Main housing of a microscope objective; 3,000 a year. Heights run from the end of the mounting thread.

- Turret: M25 x 0.75, at most 5 mm long, then a shoulder on the turret's face.
- Sliding brass barrel: 26.99 mm lands, rear end at 9, pushed back 2 mm and then stopped with 50 N. Play 0.01 mm.
- Front stop ring: M28.5 x 0.5, 3.4 long, rear face at 52, adjustable 0.5 rearward.
- Rear stop: M22 x 0.5, seated at 6. A 19 mm spring passes forward from it.
- Barrel's guide screw: 3 mm head at 43.5, reaching radius 14.8, moving back 2.
- Barrel's adjusting holes: 2 mm, at 33, at 60, 180 and 300 degrees from the screw; needed from outside.
- Cover sleeve: 33.5 outside, 31.7 bore, seated at 18.9; M31 x 0.5 from 46.5 to 50.5; 30.5 bore beyond 52.1.
- Hand tightening: 300 N mm. Wiped with 70% ethanol.

The barrel's 0.01 mm play decides the material and method. Brass matches the barrel's expansion, and the 27 mm guide is bored with the body screwed on its own mount, then honed. A 0.6 mm undercut gives the hone somewhere to run out.

The guide ends in a step at 7, which stops the barrel after 2 mm. It lies almost over the turret shoulder, so the 50 N hardly bends anything.

The slot is 3.2 mm wide and 6.2 mm long, leaving 0.6 mm beyond the screw head at each end of travel. Three 3 mm holes give access to the adjusting holes.

The waist is 29 mm, a 1 mm wall. The thinnest place is 0.8 mm, between the mount relief and the rear thread relief. Tightening twists it with at most 300 / (2π x 11.5² x 0.8) = 0.45 MPa of shear. A 30 mm grip is left bare behind the sleeve. The outside is chromed, with threads and fits masked.

The model, in CadQuery:

```python
"""Body."""

import cadquery as cq

MOUNT_D = 24.9
MOUNT_L = 5
MOUNT_CHAMFER, MOUNT_RELIEF_D, MOUNT_RELIEF_L, SHOULDER_D = 0.5, 23.8, 1.2, 27.5
STROKE = 2
PLAY = 0.05
CLEAR = 0.2
UNDERCUT_L = 0.6  # where a honed bore ends
RELIEF_L = 1.1
BREAK = 0.15
SPARE_THREAD = 0.5  # beyond a ring or sleeve as it sits
SLEEVE_D = 33.5
SLEEVE_Z = 18.9
SLEEVE_BORE = 31.7
SLEEVE_THREAD, SLEEVE_THREAD_Z, SLEEVE_THREAD_L = 31, 46.5, 4
GRIP_D, GRIP_Z, COLLAR_L, COLLAR_BREAK = 30, 7.5, 0.7, 0.25
BODY_L, BODY_WAIST_D, BODY_FRONT_D, PILOT_L = 55.6, 29, 30.4, 2
GUIDE_D, THROAT_D, SLOT_W, SLOT_SPARE, ACCESS_D = 27, 20, 3.2, 0.5, 3
BARREL_Z = 9
STOP_Z = 52
CENTRING_Z = 33
CENTRING_HOLES = 3
CENTRING_ANGLES = [(k + 0.5) * 360 / CENTRING_HOLES for k in range(CENTRING_HOLES)]
STOP_THREAD = 28.5
REAR_THREAD = 22
REAR_Z = 0.2
REAR_L = 5.8
SCREW_Z = 43.5


def turned(outside, inside):
    """The solid between two contours that run the same way along the axis."""
    points = [(d / 2, z) for d, z in outside + inside[::-1]]
    return cq.Workplane("XZ").polyline(points).close().revolve(360, (0, 0, 0), (0, 1, 0))


def ring(d, bore, length, z=0):
    return turned([(d, z), (d, z + length)], [(bore, z), (bore, z + length)])


def relief(d, z, length=RELIEF_L):
    """The run-out groove of an inside thread or a honed bore, from z up."""
    return ring(d + CLEAR, d - 2, length, z)


COLLAR_Z, PILOT_D = SLEEVE_Z - COLLAR_L, SLEEVE_BORE - PLAY
BODY_REAR = [
    (MOUNT_D - 2 * MOUNT_CHAMFER, 0), (MOUNT_D, MOUNT_CHAMFER), (MOUNT_D, MOUNT_L), (SHOULDER_D, MOUNT_L),
    (GRIP_D, GRIP_Z), (GRIP_D, COLLAR_Z - (SLEEVE_D - GRIP_D) / 2), (SLEEVE_D, COLLAR_Z), (SLEEVE_D, SLEEVE_Z - COLLAR_BREAK)]
BODY_FRONT = [
    (SLEEVE_D - 2 * COLLAR_BREAK, SLEEVE_Z), (PILOT_D, SLEEVE_Z), (PILOT_D, SLEEVE_Z + PILOT_L),
    (BODY_WAIST_D, SLEEVE_Z + PILOT_L + (PILOT_D - BODY_WAIST_D) / 2),
    (BODY_WAIST_D, SLEEVE_THREAD_Z - (SLEEVE_THREAD - BODY_WAIST_D) / 2), (SLEEVE_THREAD, SLEEVE_THREAD_Z),
    (SLEEVE_THREAD, SLEEVE_THREAD_Z + SLEEVE_THREAD_L),
    (BODY_FRONT_D, SLEEVE_THREAD_Z + SLEEVE_THREAD_L + (SLEEVE_THREAD - BODY_FRONT_D) / 2),
    (BODY_FRONT_D, BODY_L - BREAK), (BODY_FRONT_D - 2 * BREAK, BODY_L)]
REAR_SEAT_Z, STEP_Z, STOP_RELIEF_Z = REAR_Z + REAR_L, BARREL_Z - STROKE, STOP_Z - SPARE_THREAD - RELIEF_L
BODY_REAR_BORE = [(REAR_THREAD, 0), (REAR_THREAD, REAR_SEAT_Z), (THROAT_D, REAR_SEAT_Z), (THROAT_D, STEP_Z)]
BODY_FRONT_BORE = [(GUIDE_D, STEP_Z), (GUIDE_D, STOP_RELIEF_Z), (STOP_THREAD, STOP_RELIEF_Z), (STOP_THREAD, BODY_L)]
SLOT_Z, SLOT_L = SCREW_Z - STROKE / 2, STROKE + 2 * SLOT_SPARE

body = (
    turned(BODY_REAR + BODY_FRONT, BODY_REAR_BORE + BODY_FRONT_BORE)
    .cut(ring(SHOULDER_D, MOUNT_RELIEF_D, MOUNT_RELIEF_L, MOUNT_L - MOUNT_RELIEF_L))
    .cut(relief(REAR_THREAD, REAR_SEAT_Z - RELIEF_L))
    .cut(relief(STOP_THREAD, STOP_RELIEF_Z))
    .cut(relief(GUIDE_D, STEP_Z, UNDERCUT_L))
)

access = cq.Workplane("YZ", origin=(0, 0, CENTRING_Z)).circle(ACCESS_D / 2).extrude(SLEEVE_D / 2)
for angle in CENTRING_ANGLES:
    body = body.cut(access.rotate((0, 0, 0), (0, 0, 1), angle))

slot = cq.Workplane("YZ", origin=(0, 0, SLOT_Z)).slot2D(SLOT_L + SLOT_W, SLOT_W, 90).extrude(SLEEVE_D)

result = body.cut(slot)
```
